A subsea vehicle hangs from two threaded rods. Each rod passes down through one beam under the roof and pulls it upward through a washer and nuts beneath.

The beam spans two upright frames whose facing sides are 810 mm apart, and is welded to both. From the forward frame's face, one rod is at 180 mm on the port beam; the other is at 680 mm on the starboard beam. We want one part for both sides. The rods are M30, the washers 56 mm across.

At a 3 g hoist each rod pulls 39.4 kN, straight up. The roof plate lies on the beam's two ends. There is 150 mm of height below the roof. Surroundings: seawater. Make 24 a year.

Take the beam as simply supported, the worse case at the rod. The moment is 39.4 kN × 180 × 630 / 810 = 5.5 kN·m. A solid bar 60 mm wide and 90 mm high, less a 31 mm hole, has a section modulus of 39,150 mm³ there. That gives 141 MPa, against about 240 MPa yield for 6061-T6.

If the ends are fixed instead, the bar beside the nearer weld sees 4.3 kN·m on the full section, or 53 MPa. This matters because welding softens the alloy to about 115 MPa. The weld itself can't reach through a solid bar. Run 10 mm deep all round, it has a section modulus of 55,600 mm³ and sees 77 MPa. The program draws the ends square, so their edges must be bevelled 10 mm before welding, and the top run ground flush for the roof.

Solid bar needs only sawing to 810 mm, drilling and those bevels, and its 60 mm width seats the 56 mm washer fully. Both rod positions are drilled in every beam, so one part fits either side. The unused hole lies where the moment is lower.

The part in CadQuery (millimetres):

```python
"""Lift beam. It has a hole for the rod of either side.

y runs aft, with the forward frame's face at y = 660; z = 0 is the beam's underside.
"""

import math
import cadquery as cq

SIDES = (1, -1)  # port, starboard


def polar(r, angle, about=(0, 0)):
    return about[0] + r * math.cos(math.radians(angle)), about[1] + r * math.sin(math.radians(angle))


def swung(point, angle, about=(0, 0)):
    return polar(math.hypot(*point), math.degrees(math.atan2(point[1], point[0])) + angle, about)


THICK = 20
LIFT_Y = (650, 1480)
LIFT_BEAM = (60, 90)
LIFT_ROD = 30
LIFT_ROD_AT = (110, 270)
TETHER_WELL = (0, 1090)
TOWER_AT = TETHER_WELL
TOWER_BAY = -127
ROD_HOLES = [(s * LIFT_ROD_AT[0], s * LIFT_ROD_AT[1]) for s in SIDES]
LIFT_RODS = [swung(spot, TOWER_BAY, TOWER_AT) for spot in ROD_HOLES]

result = (
    cq.Workplane("XY", origin=(0, sum(LIFT_Y) / 2, 0))
    .box(LIFT_BEAM[0], LIFT_Y[1] - LIFT_Y[0] - THICK, LIFT_BEAM[1], centered=(True, True, False))
    .faces(">Z")
    .workplane(origin=(0, 0, 0))
    .pushPoints([(0, y) for _, y in LIFT_RODS])
    .hole(LIFT_ROD + 1)
)
```
